A small relief valve sits on top of an outdoor oil gauge. Its disc is pressed shut by a spring and has a stem pointing up. The valve's housing is open at the top and needs a closing piece that also holds the spring and guides the stem.

With zero at the housing's top face, heights upward:

- Housing: 62 mm outside, with an M52 x 2 inside thread 12 mm deep.
- Spring: 20 mm outside. It stands on the disc at -20 and must be 19 mm long when shut, where it gives 20 N. At full lift it gives about 34 N.
- Stem: 7.8 mm thick, its top at +5 when shut. The lift must end at 6 mm.
- Gas leaves by the housing's side, not through this piece.
- Fitted by hand, outdoors, rain from above. 300 a year.

One turned piece can do all three jobs, and then the spring's seat, the stem's guide and the thread are true to each other. I cut them in one chucking, from aluminium, which stands the weather bare.

A threaded spigot 10 mm long fits the housing's 12 mm thread. In it a pocket 21 mm across centres the spring and ends at -1, which sets the fitted length of 19 mm. An 8 mm blind bore goes on to +11. It guides the stem with 0.2 mm of play, and its end stops the stem after 6 mm. The stem is held over 6 mm when shut and over 12 mm when open.

The bore stays blind, with 3 mm of metal over it, so no rain enters. The head is 66 mm across and 14 mm high. Fourteen flutes, 2 mm deep, give the hand a grip; they reach in just to the housing's outside.

The part in CadQuery (millimetres):

```python
"""Gauge cap. Seats the relief spring, guides the disc's stem and ends its lift.

The housing's top face, zero in the brief, lies at z = 354 here.
"""

import cadquery as cq

GAUGE_THREAD = 52
GAUGE_CAP_Z = 354
GAUGE_TOP = 368
GAUGE_CAP_R = 33
FLUTES, FLUTE_D, FLUTE_CIRCLE = 14, 10, 72
CAP_SPIGOT_L, SPRING_POCKET_D, SPRING_SEAT_Z, STEM_GUIDE_D, LIFT_STOP_Z = 10, 21, 353, 8, 365
RELIEF_W = 3
RELIEF_DEPTH = 1.5
THREAD_START = RELIEF_DEPTH
RIM_FILLET = 2

z, thread, guide, pocket, end = GAUGE_CAP_Z, GAUGE_THREAD / 2, STEM_GUIDE_D / 2, SPRING_POCKET_D / 2, GAUGE_CAP_Z - CAP_SPIGOT_L

# The (r, z) outline of the round piece
body = (
    cq.Workplane("XZ")
    .moveTo(0, LIFT_STOP_Z)
    .lineTo(guide, LIFT_STOP_Z)
    .lineTo(guide, SPRING_SEAT_Z)
    .lineTo(pocket, SPRING_SEAT_Z)
    .lineTo(pocket, end)
    .lineTo(thread - THREAD_START, end)
    .lineTo(thread, end + THREAD_START)
    # The groove in which the outside thread runs out
    .lineTo(thread, z - RELIEF_W)
    .lineTo(thread - RELIEF_DEPTH, z - RELIEF_W)
    .lineTo(thread - RELIEF_DEPTH, z)
    .lineTo(GAUGE_CAP_R, z)
    .lineTo(GAUGE_CAP_R, GAUGE_TOP - RIM_FILLET)
    .tangentArcPoint((GAUGE_CAP_R - RIM_FILLET, GAUGE_TOP), relative=False)
    .lineTo(0, GAUGE_TOP)
    .close()
    .revolve(360, (0, 0, 0), (0, 1, 0))
)

flutes = (
    cq.Workplane("XY", origin=(0, 0, z))
    .polarArray(FLUTE_CIRCLE / 2, 0, 360, FLUTES)
    .circle(FLUTE_D / 2)
    .extrude(GAUGE_TOP - z)
)

result = body.cut(flutes)
```
